A hand rail stands off a thin, curved plywood wall on two posts. When somebody leans on it, each post tries to lever itself out of the wall. This part, inside the wall, has to take that moment and spread it into the wood.

- The post is held by an M8 bolt from inside, through a steel bush that ends at the part's face.
- The wall there is 18 mm of plywood in all, curved to an inside radius of 382 mm.
- Measured from the bolt, there are 30 mm of free height above and 90 mm below.
- Load: 500 N on the rail, 69 mm out from the middle of the wall and all on one post, which makes 35 N m.
- An earth lug goes under the bolt's head, so the surface must stay conductive.

Twenty are needed a year.

Leaning tips the post's outer end down, which presses the plate's top into the wall and pulls its lower end away. The plate is therefore long below the bolt: 28 mm up and 82 mm down, with two screws at 48 and 72 mm.

Turning about its top edge, the screws see about 170 and 220 N. A small washer would put thousands of newtons on the wood at its rim.

The weakest section is at the 9 mm bolt hole. There the screws' moment is about 24 N m on (30 − 9) × 6² / 6 = 126 mm³, or 191 MPa. That is just under the yield of 304 stainless, about 205 MPa. A 5 mm plate would reach 275 MPa and bend.

A 30 mm width lets the flat plate lie in the curve with only 0.3 mm under its middle. It is laser-cut and tumbled, and left bare for the earth lug.

The part in FreeCAD (millimetres):

```python
"""Hand rail plate. Clamped to a hand rail's post through its bush, and screwed to the plywood far below, so that it takes the post's moment.
Drawn lying flat: the bolt's axis is at the origin, y runs up the wall, and z = 0 is the face toward the wall."""

import FreeCAD as App
import Part
from FreeCAD import Vector

POST_BOLT_D = 9
RAIL_PLATE = (30, 110, 6)
RAIL_PLATE_UP = 28
RAIL_PLATE_SCREWS = (-48, -72)
Z = Vector(0, 0, 1)


def rods(points, way, d, length):
    """Round bosses that run from each point along a direction."""
    return [Part.makeCylinder(d / 2, length, p, way) for p in points]


def holes(shape, points, way, d, depth):
    return shape.cut(rods(points, way, d, depth))


width, length, t = RAIL_PLATE
plate = Part.makeBox(width, length, t, Vector(-width / 2, RAIL_PLATE_UP - length, 0))
corners = [e for e in plate.Edges if abs(e.CenterOfMass.z - t / 2) < 1e-6]
plate = plate.makeFillet(4, corners)
plate = holes(plate, [Vector(0, 0, 0)], Z, POST_BOLT_D, t)
plate = holes(plate, [Vector(0, z, 0) for z in RAIL_PLATE_SCREWS], Z, 4.5, t)

result = plate
Part.show(result)
```
